A small quadcopter needs a top cover for its electronics, 50,000 a year, light and good to look at. Measure from the craft's centre in the plane of the arm axes, nose toward -y. The cover meets a lower shell at z -1, on an outline 84 mm wide at y -33, 37 mm at y 20 and 55 mm at y 37. Ahead of y -56 the joint falls to z -2.2 at y -71; from there the cover ends in an open mouth, whose rim rises forward at 49°, and a plate on the shell stands inside it, flush with the rim. It is lowered on after four 9 mm tubes are in place; they leave at z 0, at 36° to the cross axis, from points 24.2 mm ahead of and behind centre. Screws of 1.7 x 6 mm come up from below at (±17, ±48), through a 1.2 mm floor whose top is at z -3.5. Inside stands a 30 x 39 mm board with plugs up to z 10.4, and a 2.4 GHz aerial. A 3 mm lamp looks out of the tail at x -12, z 0. On the centre line the end of a second board, 14.4 mm wide, runs back to y 61.4 above the power socket, whose soldered pins stand up to z 0.7; the cover must enclose them. Cooling air enters through 77 mm² in the front floor and must leave here.

The cover carries only handling loads, so appearance, mass and radio decide. ABS moulds with a good surface, is lighter than glass-filled nylon and doesn't screen the aerial. The wall is 1.2 mm, and the sides lean 2° to leave the mould.

Because the tubes are already there, their openings are arches, 9.3 mm across and open downward. The tail lamp gets a smaller one, 3.2 mm across.

Four posts reach down to z -3.5. With 1.2 mm of floor under the head, each screw has 4.8 mm in its post, nearly three diameters. The posts are cored on past the thread toward the skin, which keeps thick plastic from sinking the outside.

Air leaves by four windows in each rear flank, about 120 mm² in all seen from above, more than the inlets. They are cut straight up and down, along the mould's opening, so they need no side cores. Five gills on each flank are only 0.3 mm deep.

CAD program (CadQuery, mm):

```python
"""Canopy."""

import math
import cadquery as cq

MOTOR_SQUARE = 177
ARM_ANGLE = 36
ARM_CROSSING = MOTOR_SQUARE / 2 * (1 - math.tan(math.radians(ARM_ANGLE)))
CORNERS = {"front left": (1, -1), "front right": (-1, -1), "rear right": (-1, 1), "rear left": (1, 1)}
WALL = 1.2
DRAFT = 1
PLAY = 0.1
SCREW_PILOT = 1.35
SHORT_SCREW = 6
BOSS_D = 4
ARM_D = 9
SEAM_Z = -1
MOUTH_Y, MOUTH_Z, MOUTH_ANGLE = -71, -2.2, 49
SEAM_BEND_Y = -56
NOSE_PLAN = [(7.5, -80), (18.2, SEAM_BEND_Y), (21.8, -54.6), (26.2, -56), (42, -34.2), (42, -32), (21.5, -1), (18.5, 17)]
WAIST_X, FAIRING_Y, TAIL_Y = 18.5, 22, 56
TAIL_PLAN = [(27.5, 37.5), (25.5, 61), (19, 63), (15, TAIL_Y)]
SNOUT_PLAN, HOOD_Z = [(9.8, TAIL_Y), (9.4, 63)], 2.4  # round the power socket
ROOF = [
    (-82, -0.5, (2.5, -1), (4.5, -3), (7.5, -7.5), (13, -10), (22, -11), (31, -12)),
    (-77, 4.5, (3.2, 3.8), (5.3, 1.7), (9, -4.5), (14, -7.5), (23, -8.5), (32, -9.5)),
    (-71, 10, (4.5, 9.4), (7.2, 6.6), (11.6, -1), (16, -3.8), (24, -4.8), (33, -6)),
    (-63, 15.2, (5.5, 14), (9.5, 9.5), (14.3, 2), (19, 0.2), (26, 0), (35, -1.5)),
    (-56, 18.8, (6.5, 17), (11.5, 11.6), (16, 4.6), (21.5, 3.6), (28, 4.4), (38, 3.6)),
    (-50, 21, (7.6, 18.6), (12.8, 13), (16.8, 7.4), (24, 7), (32, 7.8), (42, 6)),
    (-43, 22.8, (8, 20.6), (13.5, 15), (17.8, 9.4), (28, 9.2), (36, 9), (46, 4)),
    (-36, 23.8, (8, 21.8), (13.8, 16.2), (18.3, 11), (30.5, 10.4), (38, 6.6), (47, -2)),
    (-25, 24.2, (8, 22.3), (13.6, 17.5), (17.5, 14), (23.5, 12.8), (32, 6.6), (41, -4)),
    (-12, 23.2, (7, 21.7), (11.8, 18.8), (15.5, 16.6), (19.5, 14.2), (26, 6.5), (32, -3)),
    (0, 21.3, (6, 20.4), (10.5, 18.3), (14, 15.8), (17.5, 12), (21.2, 5.5), (25.5, -2)),
    (17, 18.4, (5.5, 17.7), (10, 15.8), (13, 13.9), (16, 11.2), (18.7, 8), (23, 2)),
    (30, 15.9, (5, 15.2), (9.5, 13.6), (13, 11.8), (16, 10.2), (18.7, 8.6), (23, 5)),
    (42, 13, (5, 12.2), (9, 10.8), (13, 9), (16, 7.6), (18.7, 6), (23, 3)),
    (50, 10.2, (5, 9.4), (9, 7.8), (13, 5.8), (16, 4.2), (18.7, 2.6), (23, 0)),
    (58, 6, (5, 5.3), (9, 3.7), (13, 1.6), (16, 0.2), (18.7, -1), (23, -3)),
]
ROOF_STEP = 3.5
SHOULDER_AT, BEVEL_RISE = 40, 0.7
SHOULDER_ARCH = [(-13, 1.8), (-6, 5.2), (0, 6.1), (7, 5.5), (13, 3.2), (20, -1.8)]
FAIRING = [(7, 2.2, 36, 9.8, 3), (WAIST_X, FAIRING_Y, 39, 8, 1.5), (24, 31.5, 42, 6.7, 0.3), (29, 40.1, 46, 5, -1)]
FAIRING_BACK = 66
RELIEF, GILL_WIDTH = 0.3, 0.9
GILLS = [((15.5, -0.4), (17.3, 8.5)), ((16, -6.7), (18.2, 5)), ((17.2, -10.5), (19, 1)), ((23.6, -21), (24.6, -12)), ((25.5, -23.5), (26.4, -15))]
GRILLE = [[(13.4, 18.5), (12.2, 30.5), (15.9, 29), (16.8, 19)], [(12, 33), (11.3, 39), (14, 37.7), (15.5, 31.2)],
          [(11, 41.5), (9.8, 46.5), (12, 45.2), (13.6, 39.8)], [(9.4, 48.5), (8.8, 52), (10.6, 51.5), (11.6, 47.4)]]
SLATS, SLAT_PITCH, SLAT_WIDTH, SLATS_Y = 3, 2.8, 1.1, 24.2  # in the grille's first window
CANOPY_POST = (17, 48)
POST_FOOT_Z = -3.5
BOARD_T = 1
ESC_Z = -1.3
ESC_TOP = ESC_Z + BOARD_T
LED_D = 3
LED_WIRE = 0.5
STATUS_X, STATUS_Y, STATUS_Z = -12, 53.5, ESC_TOP + LED_WIRE / 2
SIGNS = list(CORNERS.values())


def slope(angle):
    return math.tan(math.radians(angle))


def four(x, y):
    return [(sx * x, sy * y) for sx, sy in SIGNS]


def flowing(knots, rows, at):
    """The row at one place of a curve that passes through all rows and never overshoots them."""
    k = min(max(sum(u <= at for u in knots) - 1, 0), len(knots) - 2)
    h, t = knots[k + 1] - knots[k], (at - knots[k]) / (knots[k + 1] - knots[k])
    out = []
    for column in zip(*rows):
        rates = [(b - a) / (v - u) for a, b, u, v in zip(column, column[1:], knots, knots[1:])]
        slopes = [rates[0], *(2 * p * q / (p + q) if p * q > 0 else 0 for p, q in zip(rates, rates[1:])), rates[-1]]
        out.append((1 - t) ** 2 * ((1 + 2 * t) * column[k] + t * h * slopes[k]) + t * t * ((3 - 2 * t) * column[k + 1] + (t - 1) * h * slopes[k + 1]))
    return out


def plan(half, inset=0):
    """The corners of a symmetric outline, with its sides moved in by the inset."""
    corners = [*half, *((-x, y) for x, y in half[::-1])]
    out = []
    for before, (x, y), after in zip(corners[-1:] + corners[:-1], corners, corners[1:] + corners[:1]):
        a = cq.Vector(x - before[0], y - before[1], 0).normalized()
        b = cq.Vector(after[0] - x, after[1] - y, 0).normalized()
        k = inset / (1 + a.dot(b))
        out.append((x - k * (a.y + b.y), y + k * (a.x + b.x)))
    return out


def tapered(half, inset, z0, z1, angle, full_at):
    """The outline carried up from z0 to z1, narrowing that way by the draft; it has its drawn size at full_at."""
    low, high = [
        [cq.Vector(x, y, z) for x, y in plan(half, inset + (z - full_at) * slope(angle))] for z in (z0, z1)
    ]
    sides = zip(low, low[1:] + low[:1], high[1:] + high[:1], high)
    faces = [cq.Face.makeFromWires(cq.Wire.makePolygon(list(points), close=True)) for points in (low, high, *sides)]
    return cq.Solid.makeSolid(cq.Shell.makeShell(faces))


def post(d, z0, z1, angle=DRAFT):
    """A drafted boss or core pin from its root at z0 to its tip at z1, where it is d across."""
    way = math.copysign(1, z1 - z0)
    return cq.Solid.makeCone(d / 2 + abs(z1 - z0) * slope(angle), d / 2, abs(z1 - z0), cq.Vector(0, 0, z0), cq.Vector(0, 0, way))


def arm_root(sx, sy):
    """Where an arm's axis meets the centre line, with +x along the arm."""
    return cq.Location((0, sy * ARM_CROSSING, 0), (0, 0, math.degrees(math.atan2(sy * slope(ARM_ANGLE), sx))))


ARM_ROOTS = [arm_root(sx, sy) for sx, sy in SIGNS]


def roof_point(y, across):
    crown, *side = flowing([r[0] for r in ROOF], [[r[1], *(v for p in r[2:] for v in p)] for r in ROOF], y)
    half = list(zip(side[::2], side[1::2]))
    x, z = flowing(range(-len(half), len(half) + 1), [*((-x, z) for x, z in half[::-1]), (0, crown), *half], across)
    return cq.Vector(x, y, z)


def roof(inset):
    """All that lies under the canopy's skin, or so far inside it."""
    ys = [ROOF[0][0] + k * ROOF_STEP for k in range(round((ROOF[-1][0] - ROOF[0][0]) / ROOF_STEP) + 1)]
    grid = [[roof_point(y, k / 2) for k in range(-12, 13)] for y in ys]
    near = lambda items, k: (items[max(k - 1, 0)], items[min(k + 1, len(items) - 1)])
    sections = []
    for i, row in enumerate(grid):
        line = []
        for k, point in enumerate(row):
            (left, right), (ahead, behind) = near(row, k), near(grid, i)
            normal = (right - left).cross(behind[k] - ahead[k]).normalized()
            line.append(point - cq.Vector(normal.x, 0, normal.z) * (inset / (1 - normal.y ** 2)))
        foot = [cq.Vector(p.x, p.y, -20) for p in (line[-1], line[0])]
        skin = cq.Edge.makeSpline(line, parameters=list(range(len(line))))
        sections.append(cq.Wire.assembleEdges([skin, *cq.Wire.makePolygon([line[-1], *foot, line[0]]).Edges()]))
    return cq.Solid.makeLoft(sections)


def fairing(inset):
    sections = []
    for x, front, crest, top, back in FAIRING:
        front, top, back = front + 2 * inset, top - 1.05 * inset, back - 1.15 * inset
        outline = (
            cq.Workplane("YZ", origin=(x, 0, 0))
            .bezier([(front, SEAM_Z), (front + 0.3, 0.65 * top), (0.65 * front + 0.35 * crest, top), (crest, top)])
            .bezier([(crest, top), (crest + 8, top), (FAIRING_BACK - 6, back + 2.5), (FAIRING_BACK, back)])
            .polyline([(FAIRING_BACK, back), (FAIRING_BACK, SEAM_Z - 3), (front - 0.3, SEAM_Z - 3), (front, SEAM_Z)])
            .wire()
            .val()
        )
        # the two curves join into one smooth edge over the crest
        sections.append(cq.Face.makeFromWires(outline).clean().outerWire())
    return cq.Solid.makeLoft(sections)


def bevel(inset):
    """What the bevel takes off the front left shoulder."""
    sections = []
    for inward in (-2, 9):
        arch = [(t, z + BEVEL_RISE * inward - 1.25 * inset) for t, z in SHOULDER_ARCH]
        sections.append(
            cq.Workplane("YZ", origin=(SHOULDER_AT - inward, 0, 0))
            .spline(arch)
            .polyline([arch[-1], (arch[-1][0], 20), (arch[0][0], 20), arch[0]])
            .wire()
            .val()
        )
    return cq.Solid.makeLoft(sections, True).moved(ARM_ROOTS[0])


def canopy_body(inset):
    """The canopy as one solid, or the room so far inside it; both run on below the seam."""
    walls = lambda half: tapered(half, inset, -8, 30, 2 * DRAFT, SEAM_Z)
    cutter, side = bevel(inset), fairing(inset)
    return (
        cq.Workplane(obj=roof(inset))
        .intersect(walls([*NOSE_PLAN, (WAIST_X, FAIRING_BACK)]))
        .cut(cutter)
        .cut(cutter.mirror("YZ"))
        .union(side)
        .union(side.mirror("YZ"))
        .intersect(walls([(50, -90), (50, 20), (TAIL_PLAN[0][0] + 1, TAIL_PLAN[0][1] - 11.5), *TAIL_PLAN[1:]]))
        .union(tapered([(SNOUT_PLAN[0][0], TAIL_Y - 4), *SNOUT_PLAN], inset, -8, HOOD_Z - inset, 2 * DRAFT, SEAM_Z))
    )


def under_seam():
    """All that lies below the seam and ahead of the mouth."""
    return (
        cq.Workplane("YZ")
        .polyline([(MOUTH_Y - 40, -40), (110, -40), (110, SEAM_Z), (SEAM_BEND_Y, SEAM_Z), (MOUTH_Y, MOUTH_Z), (MOUTH_Y - 40, MOUTH_Z + 40 * slope(MOUTH_ANGLE))])
        .close()
        .extrude(90, both=True)
    )


def arch(d, length, drop):
    """A notch along +x, round on top and open downward."""
    return (
        cq.Workplane("YZ")
        .moveTo(d / 2, 0)
        .threePointArc((0, d / 2), (-d / 2, 0))
        .lineTo(-d / 2 - 0.02 * drop, -drop)
        .lineTo(d / 2 + 0.02 * drop, -drop)
        .close()
        .extrude(length)
    )


def canopy_relief():
    """The shallow gills of both flanks."""
    marks = cq.Workplane("XY")
    for start, end in GILLS:
        dx, dy = end[0] - start[0], end[1] - start[1]
        marks = marks.moveTo((start[0] + end[0]) / 2, (start[1] + end[1]) / 2).slot2D(
            math.hypot(dx, dy) + GILL_WIDTH, GILL_WIDTH, math.degrees(math.atan2(dy, dx))
        )
    return marks.extrude(25).mirror("YZ", union=True).cut(cq.Workplane(obj=roof(RELIEF)))


def canopy_grille():
    """The air's way out, through both flanks."""
    windows = cq.Workplane("XY")
    for corners in GRILLE:
        windows = windows.polyline(corners).close()
    slats = (
        cq.Workplane("XY", origin=(0, SLATS_Y, 0))
        .rarray(1, SLAT_PITCH, 1, SLATS)
        .rect(2 * WAIST_X, SLAT_WIDTH)
        .extrude(25)
    )
    return windows.extrude(25).cut(slats).mirror("YZ", union=True)


def at_posts(solid):
    return cq.Compound.makeCompound([solid.moved(cq.Location((x, y, 0))) for x, y in four(*CANOPY_POST)])


def canopy_posts():
    """Four screw posts, cored on past their threads up to the skin."""
    core = cq.Solid.makeCone(SCREW_PILOT / 2, SCREW_PILOT / 2 - 0.15, 12, cq.Vector(0, 0, POST_FOOT_Z + SHORT_SCREW))
    cores = cq.Workplane(obj=at_posts(core)).intersect(canopy_body(WALL))
    pilot = cq.Solid.makeCylinder(SCREW_PILOT / 2, SHORT_SCREW, cq.Vector(0, 0, POST_FOOT_Z))
    return (
        cq.Workplane(obj=at_posts(post(BOSS_D - 0.4, 20, POST_FOOT_Z)))
        .intersect(canopy_body(WALL / 2))
        .union(at_posts(post(BOSS_D - 0.4, POST_FOOT_Z + 5, POST_FOOT_Z)))
        .cut(at_posts(pilot))
        .cut(cores)
    )


def canopy_notches():
    """Room for the four arms and the status lamp."""
    arms = [arch(ARM_D + 3 * PLAY, 25, 3).val().moved(root * cq.Location((25, 0, 0))) for root in ARM_ROOTS]
    lamp = arch(LED_D + 2 * PLAY, TAIL_Y + 2 - STATUS_Y, 3).val()
    return [*arms, lamp.moved(cq.Location((STATUS_X, STATUS_Y, STATUS_Z), (0, 0, 90)))]


canopy = (
    canopy_body(0)
    .cut(under_seam())
    .cut(canopy_relief())
    .cut(canopy_grille())
    .cut(canopy_body(WALL))
)
for notch in canopy_notches():
    canopy = canopy.cut(cq.Workplane(obj=notch))

result = canopy.union(canopy_posts())
```
